This is the right-hand upright of a lift truck's moving inner mast. The fork carriage climbs inside it, and it climbs inside the outer mast.

Heights are from the axis of its foot roller. The carriage's rollers are 89.5 mm in diameter and 23 mm wide, and press forward and back. Their axes travel from 5 mm below the datum to 2,120 mm above. The foot roller sits on the outboard side, on a welded stub with a 40 mm spigot, 6 mm behind the carriage rollers' centre line. Cross ties are welded to the rear face, from −40 to 75 mm and from 2,085 to 2,200 mm. A strip 28 mm wide and 15 mm thick is butt-welded to the outboard face, from 65 to 2,200 mm, its rear side 3 mm ahead of the rail's rear face. It reaches into the outer mast, whose upper rollers bear on its front.

Outboard, the outer mast's edges pass 3 mm from the rail. Inboard, the carriage's side plate runs 48 mm from the rail's outboard face. The worst bending moment is 7 kN·m, fore and aft. 100 a year.

Rollers that press both ways want a channel, with its open side toward the carriage. For 89.5 mm rollers I leave 90 mm between the flanges. With 15 mm walls the channel is 120 mm deep, and its section modulus of about 70,700 mm³ brings 7 kN·m down to 99 MPa. S355 carries that and welds well.

The channel is 40 mm wide. That leaves 25 mm of flange for a 23 mm roller, and 8 mm to the carriage's side plate.

The rail runs from 60 mm below the datum to 2,200 mm above, so 2,260 mm. At the bottom it ends about 10 mm past the lowest roller's rim; at the top it is flush with the tie.

The only other feature is a 40.25 mm hole through the web for the foot roller's spigot. It lies 6 mm behind the centre line, close to the neutral axis, where it costs little strength. The rail is sawn to length, and both ends are deburred.

The part in CadQuery (millimetres):

```python
"""Right inner rail. It stands on z = 0, which is 60 mm below the foot roller's axis; +x points forward and +y inboard, from the web's outboard face."""

import cadquery as cq

EDGE_BREAK = 0.3
CHANNEL_WALL = 15
RAIL_W = 120
RAIL_H = 40
OUTER_Y = 548
INNER_Y = 542
INNER_Z = (325, 2585)
STUB_SPIGOT = 40
FOOT_ROLLER_Z = 385


def break_ends(bar):
    """Chamfers both sawn ends of a length that stands along z."""
    return bar.faces("<Z or >Z").edges().chamfer(EDGE_BREAK)


def channel_section(width, height):
    """A rolled channel with its back on the x axis."""
    outer, inner = width / 2, width / 2 - CHANNEL_WALL
    return (
        cq.Workplane("XY")
        .polyline([
            (outer, 0), (outer, height), (inner, height), (inner, CHANNEL_WALL),
            (-inner, CHANNEL_WALL), (-inner, height), (-outer, height), (-outer, 0),
        ])
        .close()
    )


side = -1

rail = break_ends(channel_section(RAIL_W, RAIL_H).extrude(INNER_Z[1] - INNER_Z[0]))
spigot_hole = (
    cq.Workplane("XZ", origin=(side * (OUTER_Y - INNER_Y), 0, FOOT_ROLLER_Z - INNER_Z[0]))
    .circle((STUB_SPIGOT + 0.25) / 2)
    .extrude(-CHANNEL_WALL)
)

result = rail.cut(spigot_hole)
```
